Between the two battery packs of a drone there is a gap of 8 mm, and this part stands in it to keep them apart while either one slides in or out lengthwise. Heights count from the underside of the tray, whose 1.6 mm floor has two 3.4 mm holes on the centre line, 62 mm before and behind the middle; the packs are 212 mm long and reach from 5.6 to 95.6 mm, and the hub begins at 112 mm. Two hold-down bars, 20 mm wide and 5 mm high, cross both packs 45 mm before and behind the middle with 1 mm straps on top, and sink to 93.6 mm when slack. With the drone on its side one pack leans on the part with 25 N; 40 are needed a year.

The load is small, so the work is to leave room for the bars and keep the part light. It is sintered in PA12, as one frame 204 mm long and 7 mm thick, which leaves 0.5 mm to each pack.

The middle window is 118 mm wide and reaches from 9 to 104 mm. Both bars pass through it, since their outer edges lie 55 mm from the middle, and 2.4 mm is left above their straps. Two smaller windows lighten the ends.

That leaves a long thin top edge, so I widen it to an 18 mm head, 5 mm deep, with chamfers below. It starts at 105 mm, clear above packs and bars. The posts beside the middle window stand right over the floor's holes, so the tapping screws find 10 mm of depth although the sill is only 7.4 mm high. Each end face has a shallow upright groove.

The part in FreeCAD (millimetres):

```python
"""Bay divider."""

import FreeCAD as App
import Part
from FreeCAD import Vector

PILOT = {2.2: 1.7, 2.9: 2.3}
TRAY_H = 110
TRAY_T = 1.6
TRAY_WALL_L = 204
DIVIDER_T, DIVIDER_SCREW_Y = 7, 62
DIVIDER_WINDOWS, DIVIDER_WINDOW_H, DIVIDER_SILL = [(-81, 30), (0, 118), (81, 30)], 95, 9
DIVIDER_HEAD, DIVIDER_GROOVE = (18, 5), (3.5, 1, 33)
SIDES = (1, -1)


def rounded_slab(y, z, width, height, radius):
    """A slab as thick as the divider, centred on y and standing on z, with its corners rounded."""
    slab = Part.makeBox(DIVIDER_T, width, height, Vector(-DIVIDER_T / 2, y - width / 2, z))
    corners = [e for e in slab.Edges if e.BoundBox.XLength > DIVIDER_T / 2]
    return slab.makeFillet(radius, corners)


def make_bay_divider():
    divider = rounded_slab(0, TRAY_T, TRAY_WALL_L, TRAY_H - TRAY_T, 3)
    divider = divider.cut([rounded_slab(y, DIVIDER_SILL, width, DIVIDER_WINDOW_H, 4) for y, width in DIVIDER_WINDOWS])

    # head, with its lower corners chamfered
    half, low, chamfer = DIVIDER_HEAD[0] / 2, TRAY_H - DIVIDER_HEAD[1], 3
    outline = [
        (-half, TRAY_H),
        (-half, low + chamfer),
        (-half + chamfer, low),
        (half - chamfer, low),
        (half, low + chamfer),
        (half, TRAY_H),
        (-half, TRAY_H),
    ]
    profile = Part.makePolygon([Vector(x, -TRAY_WALL_L / 2, z) for x, z in outline])
    head = Part.Face(profile).extrude(Vector(0, TRAY_WALL_L, 0))
    divider = divider.fuse(head).removeSplitter()

    cuts = []
    groove_x, groove_y, groove_z = DIVIDER_GROOVE
    for side in SIDES:
        y = side * (TRAY_WALL_L - groove_y) / 2
        corner = Vector(-groove_x / 2, y - groove_y / 2, low - groove_z)
        cuts.append(Part.makeBox(groove_x, groove_y, groove_z, corner))
        cuts.append(Part.makeCylinder(PILOT[2.9] / 2, 10, Vector(0, side * DIVIDER_SCREW_Y, TRAY_T)))
    return divider.cut(cuts).removeSplitter()


result = make_bay_divider()
Part.show(result)
```
